This ring centres the head of a small dispensing valve on its cylinder. Heights count in mm from the head's top face.

- Inside it: the head's round steel register, 13.75 across and 5 high. Its top bears on the cylinder, and that contact must carry the screws' whole clamp load.
- Above it: the cylinder, 24 across, has a skirt face at 4 and, inside that, a recess 22 across whose ceiling is at 5.
- Through it: two M3 screws, 8.6 off axis on opposite sides.
- The register must sit within 0.1 of the cylinder's axis.
- If the valve's seal fails, adhesive or ketone may reach it.
- Outside diameter no more than 27.
- 2,000 a year.

The ring only locates, so a plastic that resists adhesive and solvent is enough. I use HDPE of the ultra-high-molecular-weight grade, turned from rod because it doesn't flow in a mould. The bore is 13.8 mm and the spigot 21.95 mm. Each leaves 0.05 mm on the diameter, so the register stays within about 0.05 mm of the axis. Both are cut in one chucking.

The shoulder is 3.9 mm high and stops 0.1 mm short of the cylinder's skirt. The whole ring is 4.9 mm high in the 5 mm space, and the spigot still reaches 0.9 mm into the recess. A ring of the full 5 mm would have no room for the turning tolerance or for the plastic's growth when warm, and would take clamp load from the steel. I tolerance the height +0/-0.1 mm, so it is never over 4.9. The plastic grows by up to about 0.0002 of its length per degree, so 40 degrees of warming adds 0.04 mm. That leaves 0.06 mm for the tolerance on the register's own height. The outside is 24 mm, flush with the cylinder.

Round holes for the screws would leave only 0.1 mm of wall to the bore. I mill notches 3.2 mm wide that open into it instead.

CAD program (FreeCAD, mm):

```python
"""Diaphragm rim."""

import FreeCAD as App
import Part
from FreeCAD import Vector

BODY_D = 24
EDGE = 0.3  # broken edges
PLAY = 0.1  # the shoulder stops this far short of the cylinder's skirt
M3_CLOSE = 3.2
REGISTER_D, REGISTER_PLAY = 13.8, 0.05  # the ring's bore, and the play on the diameter that the head's register has in it and the spigot has in the cylinder
SCREW_AT = 8.6
RIM_H = 4
SPIGOT_D, SPIGOT_H = 22, 0.9  # centres the rim in the cylinder, 0.1 short of the recess's ceiling; neither it nor the shoulder round it carries clamp load

r, bore, spigot, top = BODY_D / 2, REGISTER_D / 2, (SPIGOT_D - REGISTER_PLAY) / 2, RIM_H + SPIGOT_H
shoulder = RIM_H - PLAY

profile = [
    (bore + EDGE, 0), (r - EDGE, 0),
    (r, EDGE), (r, shoulder - EDGE),
    (r - EDGE, shoulder), (spigot, shoulder),
    (spigot, top - EDGE), (spigot - EDGE, top),
    (bore + EDGE / 2, top), (bore, top - EDGE / 2),
    (bore, EDGE),
]
points = [Vector(0, y, z) for y, z in profile]
rim = Part.Face(Part.makePolygon(points + points[:1])).revolve(Vector(0, 0, 0), Vector(0, 0, 1), 360)

# the screws pass in notches that open into the bore
w = M3_CLOSE / 2
slot = Part.Wire([
    Part.LineSegment(Vector(w, -SCREW_AT, 0), Vector(w, SCREW_AT, 0)).toShape(),
    Part.Arc(Vector(w, SCREW_AT, 0), Vector(0, SCREW_AT + w, 0), Vector(-w, SCREW_AT, 0)).toShape(),
    Part.LineSegment(Vector(-w, SCREW_AT, 0), Vector(-w, -SCREW_AT, 0)).toShape(),
    Part.Arc(Vector(-w, -SCREW_AT, 0), Vector(0, -SCREW_AT - w, 0), Vector(w, -SCREW_AT, 0)).toShape(),
])
notches = Part.Face(slot).extrude(Vector(0, 0, top))

result = rim.cut(notches)
Part.show(result)
```
